- Keeps a strapped block of battery cells apart from the metal that clamps it. String voltage is up to 934 V; the clamping metal is earthed. Bare metal would need 8 mm through air and 14 mm along surfaces.
- Datum: the middle of the block, at the cells' underside.
- The cells' outer sides lie at x = ±166, and they are 116 high. Foam pads end the rows at y = ±209.9.
- Aluminium end plates press on the ends, with their faces at y = ±210.4. They reach from z = 13 to z = 103.
- Two steel straps pass along each side, their inner faces at x = ±170.4.
- During assembly a press shortens the block by a further 2 mm, with this part already in place.
- Dry room, 10 to 35 °C; flame-retardant.
- Yearly need: 48,000.

The straps pass 4.4 mm from the cells and the end plates press right against the rows, so air cannot insulate either. The part is therefore a closed band round the whole block.

It is a strip of 0.5 mm flame-retardant polycarbonate, just the thickness left between pads and end plates. It is slit to width, cut to length with a blade and folded hot; a laser would char the edges, over which the path along the surface runs. At 116 mm it is as high as the cells, and so stands 13 mm beyond the end plates' edges above and below.

Two box-shaped ribs on each side, 16 mm wide, stand out 3.7 mm and end 0.2 mm from the straps. They keep a strap from leaning in toward the cells. They also act as folds when the press shortens the block by 2 mm, but cannot take up all of it: closing each rib by 1 mm needs about 11 N, and the flat film between them bows out at 6 N or less. Left free, a side can stand out by up to 18 mm, in the way of the straps. The press therefore needs a bar along each side, at a height between the two straps, that stops the film at x = ±170.2.

The ends of the strip overlap by 25 mm at a left corner, which makes the path through the seam longer than 14 mm.

CAD program (OpenSCAD, mm):

```openscad
// End insulator. Band of film round the stack, as high as the cells: behind both end plates, and along both sides inside the straps, with a lap at the left.
// Two box ribs a side keep the straps off the cans, and give while the press shortens the stack.

$fn = 96;

CELL_W = 160;
CELL_T = 50;
CELL_H = 116;
ROW_CELLS = 8;
ROW_GAP = 12;
LINER_T = 0.5;
CELL_GAP = 2.2;
CELL_PITCH = CELL_T + CELL_GAP;
STACK_W = 2 * CELL_W + ROW_GAP;
STACK_L = ROW_CELLS * CELL_PITCH + CELL_GAP + 2 * LINER_T;
FILM_R = 1;
FILM_LAP = 25;
FILM_RIB = 16;
FILM_RIB_H = 3.7;
FILM_RIB_PITCH = 3 * CELL_PITCH;

function span(size, middle = 0) = [middle - size / 2, middle + size / 2];

// The unit vector to the left of the way from a to b.
function left(a, b) = [a.y - b.y, b.x - a.x] / norm(b - a);

// One bend of the face that lies d to the left of the path, between the left normals a and b.
function bend(p, a, b, d, t, r) =
    let (
        turn = atan2(a.x * b.y - a.y * b.x, a * b),
        s = sign(turn),
        radius = s > 0 ? r + t : r,
        centre = p + s * (a + b) * radius / (1 + a * b),
        steps = ceil($fn * abs(turn) / 360)
    )
    [for (i = [0:steps])
        let (w = turn * i / steps)
        centre - s * (radius - s * d) * [a.x * cos(w) - a.y * sin(w), a.x * sin(w) + a.y * cos(w)]];

// The face that lies d to the left of the path, with its bends.
function face(points, d, t, r) =
    let (
        last = len(points) - 1,
        lefts = [for (k = [0:last - 1]) left(points[k], points[k + 1])]
    )
    [
        points[0] + d * lefts[0],
        for (k = [1:last - 1]) each bend(points[k], lefts[k - 1], lefts[k], d, t, r),
        points[last] + d * lefts[last - 1]
    ];

// The section of a sheet: one face follows the points, the metal lies to their left, bends have the inside radius r.
module folded(points, t, r) {
    other = face(points, t, t, r);
    polygon(concat(
        face(points, 0, t, r),
        [for (k = [len(other) - 1:-1:0]) other[k]]
    ));
}

x = STACK_W / 2 + LINER_T;
y = STACK_L / 2;
flap = -x - 2 * LINER_T;
start = y - CELL_GAP;

right = [
    for (middle = span(FILM_RIB_PITCH))
        let (ends = span(FILM_RIB, middle), near = ends[0], far = ends[1])
        each [[x, near], [x + FILM_RIB_H, near], [x + FILM_RIB_H, far], [x, far]]
];
path = concat(
    [[-x, start]],
    [for (p = right) -p],
    [[-x, -y], [x, -y]],
    right,
    [[x, y], [flap, y], [flap, start - FILM_LAP]]
);

linear_extrude(height = CELL_H)
    folded(path, LINER_T, FILM_R);
```
